Two power stacks stand side by side, and their DC links must be joined, plus to plus and minus to minus. Design one conductor for both poles, 400 a year.

Measured from the midpoint between the stacks, each stack offers a flat copper tab, 20 mm wide, with an M6 bolt at 45 mm. The two tabs of a pole lie in one plane. The other pole's conductor runs parallel, 45 mm away between centrelines, at up to 1,050 V; keep at least 14 mm between them.

End to end the current is 60 A. The minus conductor also takes the output's return cable, by an M8 lug with a palm 20 mm across, 20 mm from the midpoint toward the output stack. From there to that stack's tab it can carry 150 A. Air around it may reach 60 °C.

The two tabs face each other in one plane, so a straight flat bar joins them. I make it 20 mm wide like the tabs, which leaves 45 − 20 = 25 mm to the other pole. It is 106 mm long, 8 mm past each M6 hole.

The return current sets the thickness. At 3 mm the section is 60 mm², or 2.5 A/mm² at 150 A. Beside the 9 mm hole for the lug's bolt 33 mm² is left, which would be 4.5 A/mm². That lasts only a few millimetres, under a lug that shares the current and draws off heat.

Only the minus bar needs the M8 hole, but both get it, so there is one part to make and no wrong one to fit. The bar is sawn from flat copper, drilled, and tinned to keep the bolted faces from oxidising.

The part in CadQuery (millimetres):

```python
"""Link bar."""

import cadquery as cq

CLEAR = {3: 3.4, 4: 4.5, 5: 5.5, 6: 6.6, 8: 9, 10: 11, 12: 13.5, 16: 17.5}

BAY_X = 235
LINK_EDGE = 8
LINK_TAB_X = 190
LINK_BAR_T = 3
RETURN_X = 20
BAR_W = 20

t = LINK_BAR_T
bolts = [(LINK_TAB_X - BAY_X, 6), (-RETURN_X, 8), (BAY_X - LINK_TAB_X, 6)]
end = LINK_EDGE

bar = cq.Workplane("XY").box(
    BAR_W, bolts[-1][0] - bolts[0][0] + 2 * end, t, centered=(True, True, False)
)
for y, size in bolts:
    bar = bar.faces(">Z").workplane(origin=(0, y, t)).hole(CLEAR[size])

result = bar
```
